An interlock link pushes on a crank pin; you're designing the end of the link that sits on the pin. The other end of your part takes a 10 mm round steel rod, in line with it, which starts 76 mm from the pin's axis.

The pin offers an 18 mm shoulder to lie against, then a collar 13 mm across and 5 mm long, then an M8 thread with nut and washer. When someone pulls the disconnector's lever with 300 N while it is barred, the link is pressed onto the pin with about 1,330 N along its length. Under that it must not shift, since the link's length sets the interlock. It hangs outdoors beside the box, in rain. One per unit, 600 a year.

To stay put under load, the part must hold the pin by shape and not by the nut's grip. It has a round seat of 13.2 mm for the 13 mm collar. An 8.4 mm slot runs from the seat toward the rod; the M8 thread passes along it, but the collar can't enter.

Pushed, the collar bears on the two shoulders beside the slot, together 4.6 mm wide: 1,330 / (4.6 × 5) = 58 MPa. Mild steel S235 is enough.

The plate is 6 mm thick, 1 mm more than the collar is long, so the nut clamps the plate and not the collar. At 23 mm wide, 7.3 mm remain on each side of the slot, and the push puts 1,330 / (14.6 × 6) = 15 MPa of plain compression there. The round collar also bends the two sides: it meets the slot's corners at 40°, so it spreads each side with 665 × tan 40° = 560 N, and it presses 3.65 mm off the side's middle. Let the closed end behind the seat, 14 mm away, hold half of that spread. With a section modulus of 6 × 7.3² / 6 = 53 mm³, the bending is then (280 × 14 + 665 × 3.65) / 53 = 120 MPa. Together that makes 135 MPa, and S235 yields at 235.

It is a flat outline, laser-cut. The far end is square, for the rod to be welded on, and the finished link is zinc-coated.

CAD program (CadQuery, mm):

```python
"""Link flat."""

import cadquery as cq

SLIP = 0.2  # added to a hole that is left as cut

LINK_FLAT = (-11, 76, 23, 6)
LINK_SEAT = 13  # the pin's collar sits in a round seat at the slot's end, and is too thick to enter the slot

a, b, w, t = LINK_FLAT
flat = (
    cq.Workplane("XY")
    .box(b - a, w, t)
    .translate(((a + b) / 2, 0, 0))
    .edges("|Z and <X")
    .fillet(2)
    .edges("|Z and >X")
    .fillet(1)
    .pushPoints([(15, 0)])
    .slot2D(32 + 8.4, 8.4)
    .cutThruAll()
    .pushPoints([(0, 0)])
    .circle((LINK_SEAT + SLIP) / 2)
    .cutThruAll()
)

result = flat
```
